A six-rotor drone folds its front arms rearward for transport. This part is the beam between the body and one motor pod.

Datum: the vertical pivot axis, x outward along the arm.
- The motor axis is at x = 495. The pod's socket takes the beam's end up to x = 457, and a 6 mm pillar pins it at x = 440.
- The arm swings between two plates 42 mm apart.
- At the pivot, bushes with 15 mm flanges enter from above and below and seat on a block inside the beam. At x = 100 a bush with a 12 mm head enters from above.
- The blocks and the pod's socket are made to suit the beam.
- Stop posts of 7 mm diameter touch the flanks at x = 94 (open) and x = 28 (folded), with their axes 16.5 mm from the centreline.
- Four cables, up to 3.5 mm thick, run inside.
- Load: 95 N upward and 3.4 N m about the motor axis.
- Outdoor use; 80 a year.

The posts fix the width at 26 mm, and the plates leave room for a height of 38 mm with 2 mm clear above and below. A closed tube carries bending and twist and hides the cables. I choose an eight-sided 6063-T6 tube with a 1 mm wall, an alloy that extrudes well this thin. It is sawn to 473 mm, which leaves a 16 mm tail behind the pivot, then drilled in a jig and anodised.

The root moment is 95 × 0.495 = 47 N m. The pivot hole is 15.5 mm wide, so that the bush flanges pass the wall and seat on the block inside. It takes most of the 18 mm flat and leaves a section modulus of about 610 mm³. That gives about 77 MPa, against a yield of about 170 MPa.

The lock's hole, 12.5 mm, is cut in the upper wall only, since nothing enters from below. A 6.2 mm hole through both walls takes the pod's pillar.

CAD program (build123d, mm):

```python
"""Front arm."""

import math
from build123d import *

ARMS = {"front": dict(end=-1, motor_y=660, length=495, angle=41, lock=100, fold=116, open_stop=94, fold_stop=28, stowed=10),
        "rear": dict(end=1, motor_y=535, length=470, angle=24.5, lock=125, fold=110, open_stop=119, fold_stop=175, stowed=-25)}
ARM_W, ARM_H, ARM_BEVEL, ARM_WALL, ARM_TAIL = 26, 38, 4, 1, 16
BUSH_FLANGE = 15
FLANGE_ROOM = 0.5
LOCK_BUSH_HEAD = 12
POD_SOCKET, POD_PIN, POD_PIN_HOLE = -38, -55, 6.2  # one of the pod's spacers pins the tube
RAISED = (Align.CENTER, Align.CENTER, Align.MIN)
DOWN = (0, 0, -1)


def facing(point, way, x=None):
    """The place at a point whose z runs that way."""
    return Plane(point, x_dir=x, z_dir=way).location


def outline(corners, r=0):
    """A face inside corners (x, y) or (x, y, radius)."""
    points, arcs = [Vector(c[0], c[1]) for c in corners], []
    for k, corner in enumerate(corners):
        p, radius = points[k], corner[2] if len(corner) > 2 else r
        a, b = (points[k - 1] - p).normalized(), (points[(k + 1) % len(points)] - p).normalized()
        half = math.radians(a.get_angle(b)) / 2
        leg = radius / math.tan(half)
        arcs.append((p + a * leg, p + (a + b).normalized() * (radius / math.sin(half) - radius), p + b * leg))
    edges = []
    for arc, following in zip(arcs, arcs[1:] + arcs[:1]):
        if (arc[0] - arc[2]).length > 1e-6:
            edges.append(Edge.make_three_point_arc(*arc))
        if (arc[2] - following[0]).length > 1e-6:
            edges.append(Edge.make_line(arc[2], following[0]))
    face = Face(Wire(edges))
    return face if face.normal_at().Z > 0 else -face


def bore(at, way, d, depth):
    """A plain hole in the part that is being built."""
    with Locations(facing(at, way)):
        Cylinder(d / 2, depth, align=RAISED, mode=Mode.SUBTRACT)


def arm_section(inset=0):
    """Corners of the flat-faced tube, or of what lies so far inside it."""
    w, h, b = ARM_W / 2 - inset, ARM_H / 2 - inset, ARM_BEVEL - inset * (2 - math.sqrt(2))
    return [(w, b - h), (w, h - b), (w - b, h), (b - w, h), (-w, h - b), (-w, b - h), (b - w, -h), (w - b, -h)]


arm = ARMS["front"]

with BuildPart() as tube:
    with BuildSketch(Plane.YZ.offset(-ARM_TAIL)):
        add(outline(arm_section()))
        add(outline(arm_section(ARM_WALL)), mode=Mode.SUBTRACT)
    extrude(amount=ARM_TAIL + arm["length"] + POD_SOCKET)
    Hole((BUSH_FLANGE + FLANGE_ROOM) / 2)
    bore((arm["lock"], 0, ARM_H / 2), DOWN, LOCK_BUSH_HEAD + FLANGE_ROOM, 2 * ARM_WALL)
    with Locations((arm["length"] + POD_PIN, 0)):
        Hole(POD_PIN_HOLE / 2)

result = tube.part
```
